- Protects the 6 mm cable of a wheel motor where it passes a steel chassis plate, and fixes it so that only a short free bow moves.
- Datum: top of the plate; x outward from the robot's middle.
- The plate is 5 thick. Its notch runs from x 112 to 147, is 22 wide, and opens outward into a slot in which the wheel's arm swings, from x 150 on.
- An M4 thread is at x 104, on the notch's centre line.
- The cable leaves the axle at x 150, 3 below the datum, and sinks 14 further when the wheel drops into a dip.
- Its socket is at x 64, 20 above the datum.
- Indoor dust, years of small movements. Each robot has two driven wheels; 200 guards a year.

A moving cable on a laser-cut steel edge would soon be cut through. The guard lines the notch with a 1.6 mm wall that goes 1 mm past the plate's underside, so the dropping cable meets nylon there too. The inner edges are rounded to 1.2 mm.

The lining fits the notch with 0.25 mm to spare. A 3 mm flange rests on the plate, and the outer end stays open, because the cable has to be laid in from the arm's slot.

A post at x 90 carries a 6 mm seat at the socket's height, 20 mm up. The cable snaps in from above through a 4.8 mm mouth and runs straight on to its plug. The seat is as wide as the cable and doesn't pinch it, so alone it would let the cable slide, and a pull would reach the plug. I therefore have a 2.5 mm cable tie drawn tight round the cable against each face of the post, which stops it both ways. 75 mm of cable is left free between post and axle, as the straight way there grows to 67 mm when the wheel drops.

One M4 screw between post and notch holds the piece. It combines a thin lining, a tall post and a snap seat, so I print it in PA12 powder.

CAD program (FreeCAD, mm):

```python
"""Lead guard. Lines the notch of the chassis. The motor's lead snaps into its post, and a cable tie on each side stops it there, so that only the bow between post and axle moves."""

import FreeCAD as App
import Part
from FreeCAD import Vector

SEAM = 0.25  # each side of a parting
PLATE = 5
CHASSIS_Z = 68
DECK_Z = CHASSIS_Z + PLATE
SWING_X = 160
CLEAR = {2: 2.4, 2.2: 2.6, 2.5: 2.9, 2.9: 3.4, 3: 3.4, 3.5: 3.9, 4: 4.5, 5: 5.5, 6: 6.6, 8: 9}  # clearance holes


def block(x, y, z):
    """A box between pairs of coordinates."""
    return Part.makeBox(abs(x[1] - x[0]), abs(y[1] - y[0]), abs(z[1] - z[0]), Vector(min(x), min(y), min(z)))


def lead_clip(placement, diameter, length=10):
    """A seat along the placement's z for a lead, which snaps in through a narrower mouth from the placement's +x."""
    seat = Part.makeCylinder(diameter / 2, length, Vector(0, 0, -length / 2))
    mouth = block((0, 2 * diameter), (-0.4 * diameter, 0.4 * diameter), (-length / 2, length / 2))
    return seat.fuse(mouth).transformed(placement.toMatrix())


MOTOR_LEAD_D, MOTOR_LEAD_Z, NOTCH_X, NOTCH_HALF = 6, DECK_Z + 20, (112, SWING_X - 13), 11  # a hub motor's lead rises through this notch in a free bow
GUARD_WALL, GUARD_T, GUARD_SCREW_X, GUARD_POST_X = 1.6, 3, 104, (86, 94)

(first, last), half = NOTCH_X, NOTCH_HALF - SEAM
post, eye = sum(GUARD_POST_X) / 2, MOTOR_LEAD_Z - DECK_Z

solids = []
for grow, height in ((0, -PLATE - 1), (GUARD_WALL, GUARD_T)):
    start = first + SEAM - grow
    body = block((start, last), (-half - grow, half + grow), (0, height))
    corners = [e for e in body.Edges if e.BoundBox.XMax < start + 0.01 and e.BoundBox.ZLength > 1]
    solids.append(body.makeFillet(3, corners))
solids.append(block((post, first), (-4.8, 4.8), (0, GUARD_T)))
solids.append(block(GUARD_POST_X, (-4.8, 4.8), (0, eye + MOTOR_LEAD_D / 2)))
part = solids[0].multiFuse(solids[1:]).removeSplitter()

# round-ended opening for the lead
r = half - GUARD_WALL
tip = first + SEAM + GUARD_WALL
z = -2 * PLATE
a, b = Vector(tip + r, r, z), Vector(tip + r, -r, z)
c, d = Vector(last + 1, -r, z), Vector(last + 1, r, z)
profile = Part.Wire([
    Part.Arc(a, Vector(tip, 0, z), b).toShape(),
    Part.LineSegment(b, c).toShape(),
    Part.LineSegment(c, d).toShape(),
    Part.LineSegment(d, a).toShape(),
])
part = part.cut(Part.Face(profile).extrude(Vector(0, 0, 4 * PLATE))).removeSplitter()

# rims of the opening, top and bottom
rims = []
for e in part.Edges:
    box = e.BoundBox
    inside = box.XMin > tip - 0.1 and box.YMin > -r - 0.1 and box.YMax < r + 0.1
    if inside and (box.ZMin > GUARD_T - 0.1 or box.ZMax < -PLATE - 0.9):
        rims.append(e)
part = part.makeFillet(1.2, rims)

part = part.cut(Part.makeCylinder(CLEAR[4] / 2, GUARD_T, Vector(GUARD_SCREW_X, 0, 0)))
part = part.cut(lead_clip(App.Placement(Vector(post, 0, eye), App.Rotation(Vector(1, 0, 1), 180)), MOTOR_LEAD_D))

result = part.removeSplitter()
Part.show(result)
```
